Condensate from a cabinet cooler's evaporator has to be caught and led into a drain tube, day and night, at about 5 °C.

Datum: the drain axis, at the top of the floor insulation; x points to the cabinet.

- The insulation is flat from x = 21 to -21 mm, then climbs forward at 45°.
- Lined walls stand 75.5 mm either side of the axis and at x = -110. A soft seal faces you at x = 20.8.
- Two flanges in the rear corners start at z = 9.5. The part drops in from above and slides back 3 mm under them, its drain in a slot in the floor. The front wall gets its 3 mm lining only after that.
- The coil's lowest metal is at z = 97. A gutter also sheds water 68.5 mm either side of the axis.
- Air blows down through the coil and leaves rearward over a sill at z = 21. Live equipment is behind it.
- The drain tube, 10 mm bore, starts at z = -7.

We build 3,000 a year.

No water may reach the sill, so I want no seam under water: pan and spigot are one ABS injection moulding, which 3,000 a year can carry.

The floor follows the insulation, a flat sump and a 45° slope, so the foam supports its 1.5 mm wall and water runs to the drain. The pan fills the lined width, to catch the gutter's ends too.

The rim falls from 95 mm in front, 2 mm under the coil, to 9 mm at the rear. That leaves the air its way out, passes under the flanges and puts the rear edge 12 mm below the sill. This edge presses 0.5 mm into the soft seal.

The spigot is 18 mm long: 7 mm to pass the floor and 11 mm inside the tube. Its bore widens from 6.6 to 7 mm downward, so the core pin draws out. The walls lean 1° for release, and corner radii of 2.5 mm outside and 1 mm inside keep them even.

CAD program (FreeCAD, mm):

```python
"""Drip tray."""

import math

import FreeCAD as App
import Part
from FreeCAD import Vector

SHEET = 1
HEAVY = 1.2
DEPTH = 153
BACK_Y = -HEAVY
THIN_FOAM = 3
FOAM = 6
BOX_LEFT, BOX_RIGHT, BOX_Y, BOX_FOOT, BOX_KNEE = -21, 138, -139, 30, 120
BOX_FLOOR_Y = BOX_Y + BOX_KNEE - BOX_FOOT
LINING_Y = BACK_Y - THIN_FOAM
TRAY_H, SUMP_H, TRAY_WALL, SPIGOT, SPIGOT_BORE, SPIGOT_L = 95, 9, 1.5, 10, 7, 18
DRAIN = Vector((BOX_LEFT + BOX_RIGHT) / 2, -25, 0)


def span(u0, u1, v0, v1):
    return [(u0, v0), (u1, v0), (u1, v1), (u0, v1)]


def flat(outline, start, t=SHEET):
    """A flat piece of sheet, its outline in x and z, its thickness towards -y."""
    points = [Vector(x, -start, z) for x, z in outline]
    face = Part.Face(Part.makePolygon(points + points[:1]))
    return face.extrude(Vector(0, -t, 0))


LINER_W = BOX_RIGHT - BOX_LEFT - 2 * (SHEET + THIN_FOAM)
MITRE = math.tan(math.radians(45 / 2))
SUMP_Y = BOX_FLOOR_Y + (SHEET + FOAM) * MITRE
TRAY_RIM = [(BOX_Y + SHEET + THIN_FOAM - DRAIN.y, TRAY_H), (LINING_Y + 0.5 - DRAIN.y, SUMP_H)]


def tray_form(inset):
    """The pan's outside (inset 0) or inside: drafted walls, and a floor that lies on the slope."""
    (front, _), (rear, _) = TRAY_RIM
    draft = math.tan(math.radians(1))
    rear, half = rear + (TRAY_H - SUMP_H) * draft, LINER_W / 2

    sections = []
    for z in (TRAY_H, inset):
        d = inset + (TRAY_H - z) * draft
        points = [Vector(x, y, z) for x, y in span(front + d, rear - d, d - half, half - d)]
        sections.append(Part.makePolygon(points + points[:1]))
    form = Part.makeLoft(sections, True, True)

    # everything under the 45 degree slope goes
    foot = SUMP_Y - DRAIN.y + inset * math.sqrt(2)
    below = [(foot - 150, -50), (foot + 50, -50), (foot - 150, 150)]
    form = form.cut(flat(below, -LINER_W, 2 * LINER_W))

    # all edges but those round the top
    edges = [e for e in form.Edges if e.CenterOfMass.z < TRAY_H - 0.1]
    return form.makeFillet(2.5 - inset, edges)


spigot = Part.makeCone(SPIGOT / 2 - 0.16, SPIGOT / 2, SPIGOT_L, Vector(0, 0, -SPIGOT_L))
bore = Part.makeCone(SPIGOT_BORE / 2, SPIGOT_BORE / 2 - 0.2, SPIGOT_L + TRAY_WALL, Vector(0, 0, -SPIGOT_L))

part = tray_form(0).fuse(spigot)
part = part.cut(tray_form(TRAY_WALL))
part = part.cut(flat([*TRAY_RIM, (DEPTH, SUMP_H), (DEPTH, TRAY_H)], -LINER_W, 2 * LINER_W))
part = part.cut(bore)

result = part
Part.show(result)
```
